- Holds an emergency stop button, facing up, behind the top bar of a robot.
- Datum: the centre line of the slot in the bar's rear face. The bar is 40 high, with corners R4 and slot 8, and takes M5 slot nuts.
- Button: 22 mm neck for a 22.3 hole, collar 29.5, nut 29. The red head is 40 across, and its top is 39 above the mounting face.
- Under that face the contacts reach 47 down and 19 to front and rear. Their wires enter at those two ends.
- A lidar scans 63 above the datum. The head must stay at least 10 below that.
- The button must stand out against its surroundings in the usual safety colours.
- A fist may strike it with 200 N.
- Volume: ten a year.

The blow lands well away from the bar, because the contacts and their wires need room. I set the button's axis 48 mm behind the bar, which leaves 23 mm between contacts and mount for the wires.

The shape is a 4 mm panel on two 4 mm cheeks with a 6 mm back. The cheeks are 30 mm deep at the back and taper away from the bar. They are stressed most about 25 mm from the button's axis, where they are 22 deep: 200 x 25 / (2 x 4 x 22² / 6) = 8 MPa. Two M5 screws, 23 mm apart, sit 16 mm above the end of the bar's flat face, on which the mount levers: 200 x 48 / 16 / 2 = 300 N each. Ribs in the slot keep it square.

The panel lies 10 mm above the slot's centre, so the head's top is 14 mm under the scan.

It is printed solid in yellow PETG, and a 60 mm disc makes the yellow ground round the red head. With the panel on the bed, the layers run along the bending stress.

The model, in FreeCAD:

```python
"""Stop mount. A panel for the button on two cheeks; its back, toward -y, lies on the bar's rear face.

The origin is on the button's axis in the panel's top face: 48 behind the centre line of the bar's slot and 10 above it. z is up.
"""

import FreeCAD as App
import Part
from FreeCAD import Vector

PROFILE = 40
HALF = PROFILE / 2
POST_L = 105
UPRIGHT_L = 200
TYRE_D = 170
AXLE_Z = TYRE_D / 2
AXLE_DROP = 23  # axle below the frame
Y_PORTAL = 100
Z_UNDER = AXLE_Z + AXLE_DROP
Z_SILL = Z_UNDER + PROFILE
Z_SOFFIT = Z_SILL + POST_L
Z_DECK = Z_SOFFIT + PROFILE
Z_LINTEL = Z_DECK + UPRIGHT_L
Z_BAR = Z_LINTEL + HALF
CLEAR = {2.5: 2.9, 3: 3.4, 4: 4.5, 5: 5.5, 6: 6.6, 8: 9}  # clearance holes, ISO 273 medium
RIB_L, RIB_W, RIB_H = 8, 7.6, 2  # a rib in the slot keeps a printed piece square
STOP_AT = (82, 168, 523)
STOP_HOLE = 22.3
STOP_COLLAR = 29.5
STOP_PANEL, STOP_DISC, STOP_MOUNT_W, STOP_BACK, STOP_CHEEK, STOP_SCREWS = 4, 60, 48, 6, 4, 23  # its yellow mount
X = Vector(1, 0, 0)
Y = Vector(0, 1, 0)


def polygon(corners):
    """A polygon through corners (y, z)."""
    points = [Vector(0, y, z) for y, z in corners]
    return Part.Face(Part.makePolygon(points + points[:1]))


back, slot, foot = Y_PORTAL + HALF - STOP_AT[1], Z_BAR - STOP_AT[2], Z_LINTEL - STOP_AT[2]
side = polygon([(back, 0), (STOP_COLLAR / 2, 0), (STOP_COLLAR / 2, -STOP_PANEL), (back + STOP_BACK, foot), (back, foot)])
rib = polygon([(back, slot + RIB_W / 2), (back - RIB_H, slot + RIB_W / 2 - RIB_H), (back - RIB_H, slot - RIB_W / 2), (back, slot - RIB_W / 2)])

mount = side.translated(X * (-STOP_MOUNT_W / 2)).extrude(X * STOP_MOUNT_W)
for s in (-1, 1):
    mount = mount.fuse(rib.translated(X * (s * STOP_MOUNT_W / 2)).extrude(X * (-s * RIB_L)))
inner_w = STOP_MOUNT_W - 2 * STOP_CHEEK
mount = mount.cut(Part.makeBox(inner_w, 2 * STOP_DISC, STOP_DISC, Vector(-inner_w / 2, back + STOP_BACK, -STOP_PANEL - STOP_DISC)))
mount = mount.fuse(Part.makeCylinder(STOP_DISC / 2, STOP_PANEL, Vector(0, 0, -STOP_PANEL))).removeSplitter()
mount = mount.cut(Part.makeCylinder(STOP_HOLE / 2, STOP_PANEL, Vector(0, 0, -STOP_PANEL)))
for s in (-1, 1):
    mount = mount.cut(Part.makeCylinder(CLEAR[5] / 2, STOP_BACK, Vector(s * STOP_SCREWS / 2, back, slot), Y))

result = mount.removeSplitter()
Part.show(result)
```
